Over each of an aircraft's four air ducts, eight guard spokes rise to the middle, and this part joins their inner ends while letting the propeller's air through. It rests on eight flat spoke ends, evenly spaced, each with a pilot hole for a 4.8 × 25 mm tapping screw 106 mm from the axis, and the spokes' shoulders leave a radius of 115.4 mm free for it. No opening may be wider than 75 mm, so that a flat hand can't drop through, and a palm may lean on it with 200 N, spread over its width; eight are needed a year.

A ring does the joining. It is 230 mm outside, so it drops between the spokes' shoulders with 0.4 mm to spare, and 196 mm inside. At 17 mm wide and 12 mm thick it leaves over 5 mm of nylon on each side of the eight 5.5 mm screw holes.

Inside it, sixteen vanes reach inward and stop 32 mm from the axis. The open centre is 64 mm across, and the gaps between vanes are about 25 mm at most, so air passes and a hand doesn't. The vanes are swept.

Each vane is held only at the ring, so its root decides the thickness. A palm covers about five of them, which puts 40 N on each. At a lever of 66 mm, a root some 13 mm wide and 7 mm thick sees about 25 MPa, roughly half of what PA12 bears. The vanes lie 2 mm below the ring's top face.

I print the hub in one piece and paint it. At eight a year a mould for sixteen vanes would never be used enough.

The model, in FreeCAD:

```python
"""Guard hub. A ring of swept vanes round an open centre."""

import math
import FreeCAD as App
import Part
from FreeCAD import Vector

PANELS = 8
HUB_R = 115
HUB_IN_R = 98
HUB_T = 12
HUB_SCREW_R = 106
VANES, VANE_TIP_R, VANE_T = 16, 32, 7
CLEAR = {3: 3.4, 4: 4.5, 5: 5.5, 6: 6.6, 8: 9, 10: 10.5}


def polar(r, angle):
    return r * math.cos(math.radians(angle)), r * math.sin(math.radians(angle))


def circle_of(d, count, start=0):
    return [polar(d / 2, start + 360 * k / count) for k in range(count)]


def ring_section(r_in, r_out, height, radius):
    """A rectangle on the XZ plane, with rounded corners."""
    corners = [
        (r_out - radius, radius, -90),
        (r_out - radius, height - radius, 0),
        (r_in + radius, height - radius, 90),
        (r_in + radius, radius, 180),
    ]
    arcs = []
    for x, z, start in corners:
        offsets = [polar(radius, start + a) for a in (0, 45, 90)]
        arcs.append([Vector(x + u, 0, z + v) for u, v in offsets])
    edges = []
    for k, arc in enumerate(arcs):
        edges.append(Part.Arc(*arc).toShape())
        edges.append(Part.LineSegment(arc[2], arcs[(k + 1) % 4][0]).toShape())
    return Part.Face(Part.Wire(edges))


def outline(points, z):
    """A polygon at a height."""
    corners = [Vector(x, y, z) for x, y in points]
    return Part.Face(Part.makePolygon(corners + corners[:1]))


hub = ring_section(HUB_IN_R, HUB_R, HUB_T, 2).revolve(Vector(0, 0, 0), Vector(0, 0, 1), 360)

vane = outline(
    [polar(VANE_TIP_R, -2), polar(62, 5), polar(HUB_IN_R + 3, 16), polar(HUB_IN_R + 3, 24), polar(62, 17), polar(VANE_TIP_R, 2)],
    HUB_T - VANE_T - 2,
).extrude(Vector(0, 0, VANE_T))
vanes = [vane.rotated(Vector(0, 0, 0), Vector(0, 0, 1), 360 * k / VANES) for k in range(VANES)]
hub = hub.multiFuse(vanes).removeSplitter()

holes = [Part.makeCylinder(CLEAR[5] / 2, HUB_T + 2, Vector(x, y, -1)) for x, y in circle_of(2 * HUB_SCREW_R, PANELS)]
hub = hub.cut(holes)

result = hub
Part.show(result)
```
